At its lower end a crane's box boom is open underneath, and a sheave turns there on the boom's pivot. This part ties the boom's back to its two pivot bosses. From the pivot's axis and the boom's middle plane: the bosses are 80 mm in diameter and reach inward to 100 mm on each side, the side plates' inner faces stand at 117 mm, and the back plate's underside is 151 mm up. The sheave is 268 mm in diameter and 44 mm wide, and its 12 mm line must not jump out when slack. A snagged line pulls the boom sideways with up to 1.47 kN: the winch's brake slips at 7.7 kN, and the line leads up to 11 degrees to the side. The inside is wet and painted. One per crane, five a year.

With no belly plate at the heel, a sideways pull would rack the box like an open carton. A stiff portal across it carries the pull from the back down to the bosses.

It is laser-cut from 10 mm S355. The outside is 234 mm wide and fills the space between the side plates; both feet stand on top of the bosses and are welded there. Each foot is 17 mm wide. With half the pull on each, 110 mm below the back, the foot sees 0.735 kN x 110 mm = 81 N m, or 168 MPa, if the top is taken as free. That is well under the steel's yield.

The opening's crown lies 138 mm up, 4 mm over the sheave's rim. A 12 mm line cannot pass that gap, so the portal is also the sheave's keeper. Corners in the opening are rounded to 20 and 30 mm.

CAD program (FreeCAD, mm):

```python
"""Boom heel frame."""

import FreeCAD as App
import Part
from FreeCAD import Vector

GAP = 0.1  # fitting play of a seam
SHEAVE_D = 268
BOOM_Y = 120
BOOM_T = 3
BOOM_END = 2650
BOOM_BACK = (160, 98)
BOSS_D = 80
BOSS_Y = (100, 135)
BOOM_LAND = 6
KEEPER_GAP = 4


def mirrored(half):
    """A whole outline from the half with u > 0."""
    return half + [(-u, v) for u, v in reversed(half)]


BOOM_IN = BOOM_Y - BOOM_T
DIAPHRAGM_T = 10
HEEL_CROWN, HEEL_KNEE = 32, (88, 118)  # the heel frame's opening: half its flat top, and its corner


def back_at(x):
    return BOOM_BACK[0] + (BOOM_BACK[1] - BOOM_BACK[0]) * x / BOOM_END


def diaphragm_top(x):
    """The upper edge of a plate that stands across the boom at x, under its back."""
    return back_at(x + DIAPHRAGM_T) - BOOM_LAND - BOOM_T - GAP


def make_boom_heel_frame():  # it leads a rolling boat's side load from the back into the bosses, and keeps a slack line in the sheave
    foot, top = BOSS_D / 2, diaphragm_top(0)
    crown = (HEEL_CROWN, SHEAVE_D / 2 + KEEPER_GAP)
    rim = mirrored([crown, HEEL_KNEE, (BOSS_Y[0], foot), (BOOM_IN, foot), (BOOM_IN, top)])
    points = [Vector(0, u, v) for u, v in rim]
    frame = Part.Face(Part.makePolygon(points + points[:1])).extrude(Vector(DIAPHRAGM_T, 0, 0))
    for (u, v), r in ((crown, 30), (HEEL_KNEE, 20)):
        corners = [Vector(DIAPHRAGM_T / 2, side * u, v) for side in (1, -1)]
        edges = [e for e in frame.Edges if any(e.CenterOfMass.distanceToPoint(c) < 0.01 for c in corners)]
        frame = frame.makeFillet(r, edges)
    return frame


result = make_boom_heel_frame()
Part.show(result)
```
